The last turning piece of a robot arm: tools of up to 7 kg bolt to it, and it delivers 18 N m at peak. Depths are measured from the tool face.

- Tool side to ISO 9409-1-31.5-4-M5: spigot 40, recess 20 and 6 deep, four M5 on 31.5, a 5 mm pin midway between two of them.
- A lip seal runs on the 40 mm diameter, 7.5 to 11.5 deep. Below it a fixed cap has a 35.5 mm bore.
- Crossed roller bearing, bore 25, from 13 to 21 deep, with a 0.1 mm shim on its upper side.
- A clamp ring, bore 11, and the reducer's cup are pulled against the bearing's lower face by six M3 on a 17 circle.
- The reducer's input shaft ends in a 4 × 9 × 4 ball bearing, 22 to 26 deep, which must slide in its seat.

Grease lies behind the seal. Quantity: 1,200 yearly.

Seal, bearing and threads share one small piece, so I make it of C45, turned and blackened. Aluminium would wear under the lip and give weaker M3 threads.

The four M5 screws see 18 / 0.01575 / 4 = 290 N each at peak torque. Their threads are 8 mm deep and blind, to keep the grease in. The spigot's underside is only about 1 mm below the drilled holes, so a neck of 34.5 mm backs them. It turns in the cap's bore with 0.5 mm a side.

Below the neck a 30 mm shoulder meets the shim, and a 25 mm journal carries the bearing. The journal ends 0.05 mm short of the bearing's lower face, so the clamp ring grips the bearing before it touches the flange.

A last spigot of 11 mm centres ring and cup. Inside it the 9 mm seat is 4.6 deep for a 4 mm bearing, which leaves 0.6 to slide. A 3 mm hole is drilled into the rim.

The model, in build123d:

```python
"""Tool flange. The tool face looks up at z = 80, so what lies d deep is at z = 80 - d."""

import math
from typing import NamedTuple
from build123d import *

class Cut(NamedTuple):
    """A machined feature along an axis, from its mouth to its floor.

    kind: face, pocket, teeth (size is an outline), recess, seat (a bored fit), counterbore, drill, ream, tap, tap through,
    or slot (between two points).
    """

    kind: str
    axis: str
    mouth: float
    floor: float
    size: object
    points: tuple = ((0, 0),)


def polar(radius, angle, centre=(0, 0)):
    return centre[0] + radius * math.cos(math.radians(angle)), centre[1] + radius * math.sin(math.radians(angle))


def ring(circle, count, start=0, centre=(0, 0)):
    return [polar(circle / 2, start + 360 * k / count, centre) for k in range(count)]


FLANGE_FACE = 80
FIT, LEAD_IN = 0.02, 0.5  # comes off a spigot; chamfer at the mouth of a seat
NIP = 0.05
PITCHES = {3: 0.5, 4: 0.7, 5: 0.8, 6: 1, 10: 1.5, 12: 1, 16: 1, 20: 1.5}
NOSE_BEARING = (4, 9, 4)
FLANGE_BEARING = (25, 41, 8)
SPLINE_SEAT = 38
CUP_DEPTH = 18.5
CUP_BOSS = 3
CUP_CIRCLE = 17
CUP_BORE = 11
NOSE_FLOAT = 0.6  # another bearing locates the reducer's input shaft; the small one at its end slides in its seat, this far off the floor
SHIM = 0.1
SPIGOT_END = SPLINE_SEAT + CUP_DEPTH - CUP_BOSS + 0.5
BEARING_LOW = 59
CAP_STEP = 68.5
TOOL_SPIGOT, TOOL_RECESS, TOOL_CIRCLE, TOOL_PIN_DEPTH = 40, 20, 31.5, 7  # ISO 9409-1-31.5-4-M5
TOOL_NECK = 34.5  # backs the flange's blind threads against the grease room


def spot(side, level, point=(0, 0), angle=0):
    """The place on a face that looks toward side ("+Z", "-Y", ...): z out of the face, x turned by angle."""
    k = "XYZ".index(side[1])
    lift = lambda pair, third: (*pair[:k], third, *pair[k:])
    return Plane(lift(point, level), lift(polar(1, angle), 0), lift((0, 0), int(side[0] + "1"))).location


def lay(shape, axis, level):
    """An outline laid square to an axis; its coordinates are the other two, in their order."""
    return {"X": Plane.YZ.offset(level), "Y": Plane.XZ.offset(-level), "Z": Plane.XY.offset(level)}[axis] * shape


def hull(circles, inset=0):
    """The outline round circles (u, v, radius), listed anticlockwise."""
    circles = [(u, v, r - inset) for u, v, r in circles]
    if len(circles) == 1:
        return Face(Wire.make_circle(circles[0][2], Plane((*circles[0][:2], 0))))
    pairs = list(zip(circles, circles[1:] + circles[:1]))
    ways = [math.degrees(math.atan2(b[1] - a[1], b[0] - a[0]) - math.acos((a[2] - b[2]) / math.dist(a[:2], b[:2]))) for a, b in pairs]
    edges = []
    for (a, b), before, way in zip(pairs, ways[-1:] + ways, ways):
        edges.append(Edge.make_three_point_arc(*(polar(a[2], before + (way - before) % 360 * f, a) for f in (0, 0.5, 1))))
        edges.append(Edge.make_line(polar(a[2], way, a), polar(b[2], way, b)))
    return Face(Wire(edges))


def outline(points):
    """A polygon; a third number rounds that corner."""
    face = Face(Wire.make_polygon([p[:2] for p in points]))
    for u, v, *radius in points:
        if radius:
            face = face.fillet_2d(radius[0], [face.vertices().sort_by_distance((u, v, 0))[0]])
    return face


def prism(face, axis, start, end):
    return Solid.extrude(lay(face, axis, start), spot("+" + axis, end - start).position)


def rod(d, axis, start, end, point=(0, 0), taper=0):
    """A cylinder along an axis; with taper it widens toward its end."""
    plane, length = Plane(spot(("+" if end > start else "-") + axis, start, point)), abs(end - start)
    return Solid.make_cone(d / 2, d / 2 + taper * length, length, plane) if taper else Solid.make_cylinder(d / 2, length, plane)


def profile(points):
    """The half section of a round piece, from (diameter, z) corners."""
    return Plane.XZ * outline([(d / 2, *rest) for d, *rest in points])


def machine(cuts):
    """Takes the machined features off the piece that is being built."""
    for kind, axis, mouth, floor, size, points in cuts:
        down = math.copysign(1, floor - mouth)
        if kind in ("face", "pocket", "teeth"):
            add(prism(size, axis, mouth, floor), mode=Mode.SUBTRACT)
            continue
        if kind == "slot":
            add(prism(hull([(*p, size / 2) for p in points]), axis, mouth, floor), mode=Mode.SUBTRACT)
            continue
        past = 2 * PITCHES[size] * down if kind == "tap through" else 0
        add([rod(size, axis, mouth, floor + past, p) for p in points], mode=Mode.SUBTRACT)
        if kind == "seat":
            add([rod(size, axis, mouth + LEAD_IN * down, mouth, p, 1) for p in points], mode=Mode.SUBTRACT)
        if kind == "ream":
            add([rod(round(size - 0.2, 1), axis, floor, floor + 0.5 * down, p) for p in points], mode=Mode.SUBTRACT)
        if kind == "tap":  # the drill goes two pitches deeper than the thread
            add([rod(size - PITCHES[size], axis, floor, floor + 2 * PITCHES[size] * down, p) for p in points], mode=Mode.SUBTRACT)


class Turned(NamedTuple):
    """A round piece: (diameter, z) corners of its outside and its bore, both upward, and what the mill adds."""

    outside: list
    inside: list
    cuts: list = ()


def steps(z, *lands, edge=0.3):
    """Corners from z through lands of (diameter, up to z), with every outer corner chamfered; a negative edge is for bores."""
    points = []
    for k, (d, top) in enumerate(lands):
        below, above = (d and (not 0 <= n < len(lands) or (d - lands[n][0]) / edge > 5.5) for n in (k - 1, k + 1))
        points += [(d - 2 * edge, z), (d, z + abs(edge))] if below else [(d, z)]
        points += [(d, top - abs(edge)), (d - 2 * edge, top)] if above else [(d, top)]
        z = top
    return points


def bores(z, *lands):
    return steps(z, *lands, edge=-0.3)


def tool_flange():
    (bore, _, width), (_, seat, small), low = FLANGE_BEARING, NOSE_BEARING, SPIGOT_END
    floor, shoulder = low + small + NOSE_FLOAT, BEARING_LOW + width + SHIM
    return Turned(  # the face is ISO 9409-1-31.5-4-M5
        steps(low, (CUP_BORE - FIT, BEARING_LOW + NIP), (bore, shoulder), (30, shoulder + 1), (TOOL_NECK, CAP_STEP + 0.7), (TOOL_SPIGOT, FLANGE_FACE)),
        bores(low, (seat, floor), (seat - 1, floor + 0.5), (0, FLANGE_FACE - 6), (TOOL_RECESS, FLANGE_FACE)),
        [
            Cut("tap", "Z", FLANGE_FACE, FLANGE_FACE - 8, 5, ring(TOOL_CIRCLE, 4, 45)),
            Cut("ream", "Z", FLANGE_FACE, FLANGE_FACE - TOOL_PIN_DEPTH, 5, ring(TOOL_CIRCLE, 1)),
            Cut("tap", "Z", BEARING_LOW, BEARING_LOW + 7.5, 3, ring(CUP_CIRCLE, 6)),
            Cut("drill", "X", -TOOL_SPIGOT / 2, 4 - TOOL_SPIGOT / 2, 3, [(0, FLANGE_FACE - 3.5)]),
        ],
    )


piece = tool_flange()

bore = piece.inside or [(0, piece.outside[0][1]), (0, piece.outside[-1][1])]
with BuildPart() as part:
    revolve(profile(piece.outside + bore[::-1]), Axis.Z)
    machine(piece.cuts)

result = part.part
```
